Two of these a year, one for each side of the cage on a small planting robot. Each joins a front and a rear post at the top, and ties down the cross members that already lie there.

Work from the middle between the posts, at the level of their tops and the plane of their outer side faces. The posts have 4.1 mm holes 110 mm forward and back, 8 mm down. The cross members' upper faces are 2 mm above the posts, with 4.1 mm holes 114 mm forward and back, 9 mm inside the datum plane. Their outer faces are 250 mm apart, and nothing should stick out beyond them.

Students will carry the robot by these pieces. Take its full weight, 123 N, at the middle of one. It lives outdoors in dry weather.

This piece has to grip the posts from the side and the cross members from above, which is what an angle's two legs do. With both legs riveted, each corner of the cage is held in two directions.

I take 20 x 20 x 2 mm 6063-T6 angle, sawn to 250 mm so that its ends finish flush with the cross members, then drilled in a jig and anodised for bare hands and weather.

Sawn ends are sharp, and anodising doesn't blunt them: left so, they can cut the students who carry the robot. I have their open edges broken by 0.5 mm with a file before the piece is anodised. The inner edges lie against the cross members and stay square.

The upright leg has its holes at ±110 mm, 12 mm below the top of the heel, because the piece sits 4 mm above the posts. The flat leg has them at ±114 mm, 11 mm from the heel. All are 4.1 mm for 4 mm rivets.

Lifted at the middle of its 220 mm span, it bends with 123 x 220 / 4 = 6,800 N mm. With about 155 mm³ of section, that is 44 MPa. The hole pattern is symmetrical end to end, so one piece serves both sides.

The model, in CadQuery:

```python
"""Side top member, drawn upside down: y runs inward and z down.

The origin is at mid-length on the heel's outer corner, 4 mm above the brief's datum and 2 mm outside it.
"""

import math
import cadquery as cq

TYRE_D = 203
AXLE_Z = TYRE_D / 2
BLOCK_HEIGHT = 15
TOP_LEG = 20
WALL = 2
POST_L = 350
CAGE_L = 250
CAGE_X = 31
RAIL_Z = AXLE_Z + BLOCK_HEIGHT
FLANGE_Z = RAIL_Z + WALL
REAR_X, FRONT_X = CAGE_X - CAGE_L / 2 + WALL, CAGE_X + CAGE_L / 2 - WALL
POST_TOP = FLANGE_Z + POST_L
RIVET_HOLE = 4.1
GAUGE = 13  # from a post's heel to its line of rivets
TOP_RIVET_Z = POST_TOP - 8
TOP_RIVET_IN = 11
TOP_BREAK = 0.5  # on the edges of the sawn ends that lie open to the hand; the cross members cover the inner ones
SIDES = (-1, 1)

POST_RIVETS_X = (REAR_X + GAUGE, FRONT_X - GAUGE)

flat_holes = [(s * (CAGE_L / 2 - TOP_RIVET_IN), TOP_RIVET_IN) for s in SIDES]
upright_holes = [(POST_TOP + 2 * WALL - TOP_RIVET_Z, x - CAGE_X) for x in POST_RIVETS_X]

bar = (
    cq.Workplane("YZ")
    .polyline([(0, 0), (TOP_LEG, 0), (TOP_LEG, WALL), (WALL, WALL), (WALL, TOP_LEG), (0, TOP_LEG)])
    .close()
    .extrude(CAGE_L / 2, both=True)
)
bar = (
    bar.faces("<X or >X")
    .edges()
    .filter(lambda edge: not math.isclose(edge.Length(), TOP_LEG - WALL, abs_tol=1e-6))
    .chamfer(TOP_BREAK)
)

result = (
    bar.copyWorkplane(cq.Workplane("XY", origin=(0, 0, WALL)))
    .pushPoints(flat_holes)
    .hole(RIVET_HOLE, 2 * WALL)
    .copyWorkplane(cq.Workplane("ZX", origin=(0, WALL, 0)))
    .pushPoints(upright_holes)
    .hole(RIVET_HOLE, 2 * WALL)
)
```
